- Cools a round LED board in a stage light and carries about 0.5 kg of electronics behind it.
- Datum: the beam axis and the board-side face.
- Heat: 140 W over a 184 mm board; rise at most 40 K. An 80 mm fan on the axis blows at the back.
- Between board and sink lies a soft pad, 0.5 mm thick, to be squeezed by a tenth. It has 7.4 mm holes at 13 M3 studs: one central, six at radius 51 (from 0°), six at 87.5 (from 30°).
- Six wires pass 52.2 mm above the axis, through a 14 mm hole in the pad.
- Behind: four M3 studs at (±47.6, ±22.2), with a thin sheet over the fins; the studs' seats lie 25.5 mm behind the face.
- Mount: M4 bosses at x = ±102.5, 5.5 mm ahead of the face, level with the axis.
- Room: radius 97.5, or 92 from 17 mm behind the face; 110 at the mounts.
- 20,000 a year.

Fins, stud bosses and feet in one piece at this volume suit die casting, in A380. The base is 2.5 mm thick.

The fan blows at the centre, so the 60 fins run outward to radius 90. If all began near the middle they would choke the air and leave weak steel in the die. They start in turn at radius 20, 36 and 62, which keeps the gaps above 4 mm. Each is 22.5 mm high and tapers from 2.1 to 1.2 mm. With the base they give about 0.14 m², so 140 W at 40 K asks 25 W/m²K, which blown air can give. Fins beside the wire hole start farther out.

Thirteen seats, 6.4 mm across and 0.45 mm high, stop the board before the pad is squeezed too far. Their bosses are tapped M3 from the front. Four bosses take the rear studs and end 0.5 mm beyond the fins. Two feet stand on the housing's bosses. Their upper and lower faces run 10 mm along the die's draw and would drag without draft, so both have the fins' 1.2°, which thickens the foot's root by 0.21 mm a side. On a sloping seat the sink would tip, so the lower face is cast at least 0.4 mm too low and milled flat for its boss, from the front, in the clamping that taps the 13 seats.

The part in CadQuery (millimetres):

```python
"""Heat sink."""

import math
import cadquery as cq


def tan(degrees):
    return math.tan(math.radians(degrees))


def polar(radius, degrees):
    return radius * math.cos(math.radians(degrees)), radius * math.sin(math.radians(degrees))


DRAFT = 1.2
SINK_BOSSES = [(-102.5, 201.5), (102.5, 201.5)]  # in the housing, for the feet: x, and the place along the beam, where the face is at SINK_Y
M4_HOLE = 4.5
M3_CORE = 2.5
SINK_Y, SINK_R, SINK_FLAT, SINK_T = 196, 96.8, 94, 2.5
FOOT_X, FOOT_W, FOOT_L, FOOT_T, FOOT_WEB = 95, 12, 10, 5, 20
FOOT_STOCK = 0.4  # cast under each foot's tip, and milled off with the draft for a flat seat
FINS, FIN_H, FIN_T, FIN_RADII, FIN_R = 60, 22.5, 1.2, (20, 62, 36, 62), 90
BOARD_SEAT_D, BOARD_SEAT_H = 6.4, 0.45  # a hard seat under the board at each stud, which limits the pad's squeeze
PLATE_PILLARS = [(0, 0), *(polar(radius, first + 60 * k) for radius, first in ((51, 0), (87.5, 30)) for k in range(6))]
WIRE_PORT, WIRE_PORT_D = (0, -52.2), 14
STACK_PILLARS = [(x, z) for x in (-47.6, 47.6) for z in (-22.2, 22.2)]  # the four rear studs
FAN_T = 25
SHROUD_T = 0.5
CARRIER_Y = 145
PLATE_BOSS, PLATE_TAP, PLATE_DRILL = 10.5, 6, 8
STACK_BOSS, STACK_TAP, STACK_DRILL = SINK_Y - CARRIER_Y - FAN_T - SHROUD_T, 7, 9


def drafted(x, y, w, l, r, z0, z1, lean=DRAFT):
    """A block of w x l with round corners at z0, which widens toward z1 by lean degrees a side."""
    more = abs(z1 - z0) * tan(lean)
    profile = cq.Sketch().rect(w + 2 * more, l + 2 * more).vertices().fillet(r + more).reset()
    return (
        cq.Workplane(cq.Plane((x, y, z1), (1, 0, 0), (0, 0, z0 - z1)))
        .placeSketch(profile)
        .extrude(abs(z1 - z0), taper=lean)
    )


def cones(places, z, r0, r1, h):
    """Upright cones at the places, from radius r0 at z to r1 at z + h."""
    cone = cq.Solid.makeCone(r0, r1, h)
    return cq.Workplane(origin=(0, 0, z)).pushPoints(places).eachpoint(lambda loc: cone.moved(loc))


def sink_blank():
    """The heat sink as cast: LED face on z = 0 with the board's seats on it, fins toward -z, y pointing down, and a foot at each side that stands on the housing's boss"""
    sink = (
        cq.Workplane()
        .circle(SINK_R)
        .extrude(-SINK_T)
        .intersect(cq.Workplane().rect(2 * SINK_R + 1, 2 * SINK_FLAT).extrude(-SINK_T))
        .union(
            cq.Workplane(origin=(0, -FOOT_WEB / 2, 0)).rect(2 * (FOOT_X + FOOT_W), FOOT_WEB).extrude(-SINK_T)
        )
    )

    fins = cq.Workplane()
    for k in range(FINS):
        angle = 360 * k / FINS
        start = max(FIN_RADII) if abs(angle - 270) < 10 else FIN_RADII[k % 4]  # three start beyond the wire port
        fin = drafted((start + FIN_R) / 2, 0, FIN_R - start, FIN_T, 0.5, -SINK_T - FIN_H, -1)
        fins.add(fin.rotate((0, 0, 0), (0, 0, 1), angle))
    sink = sink.union(fins)

    back = sink.faces("|Z").faces(">Z[-2]").val()
    sink = sink.newObject([edge for root in back.innerWires() for edge in root.Edges()]).fillet(0.8)

    for places, tall in ((STACK_PILLARS, STACK_BOSS), (PLATE_PILLARS, PLATE_BOSS)):
        sink = sink.union(cones(places, -tall, 3.2, 3.2 + tall * tan(1.5), tall))
    sink = sink.union(
        cones(PLATE_PILLARS, 0, BOARD_SEAT_D / 2 + BOARD_SEAT_H * tan(15), BOARD_SEAT_D / 2, BOARD_SEAT_H)
    )

    foot_x = FOOT_X + FOOT_W / 2
    tip_w = FOOT_W - 2 * FOOT_L * tan(DRAFT)
    for x in (-foot_x, foot_x):
        sink = sink.union(drafted(x, (FOOT_STOCK - FOOT_T) / 2, tip_w, FOOT_T + FOOT_STOCK, 0.3, FOOT_L, 0))

    return sink.cut(cones([WIRE_PORT], -2 * SINK_T, WIRE_PORT_D / 2 + 0.3, WIRE_PORT_D / 2, 2 * SINK_T))


plate_holes = cq.Workplane(origin=(0, 0, BOARD_SEAT_H)).pushPoints(PLATE_PILLARS)
stack_holes = cq.Workplane(origin=(0, 0, -STACK_BOSS)).pushPoints(STACK_PILLARS)
foot_holes = cq.Workplane("XZ").pushPoints([(x, y - SINK_Y) for x, y in SINK_BOSSES])
foot_stock = cq.Workplane().pushPoints([(x, FOOT_STOCK) for x, y in SINK_BOSSES]).rect(2 * FOOT_W, 2 * FOOT_STOCK)

result = (
    sink_blank()
    .cut(plate_holes.circle(1.5).extrude(-PLATE_TAP))  # M3
    .cut(plate_holes.circle(M3_CORE / 2).extrude(-PLATE_DRILL))
    .cut(stack_holes.circle(1.5).extrude(STACK_TAP))  # M3
    .cut(stack_holes.circle(M3_CORE / 2).extrude(STACK_DRILL))
    .cut(foot_stock.extrude(FOOT_L + 1))  # milled flat
    .cut(foot_holes.circle(M4_HOLE / 2).extrude(2 * FOOT_T, both=True))
)
```
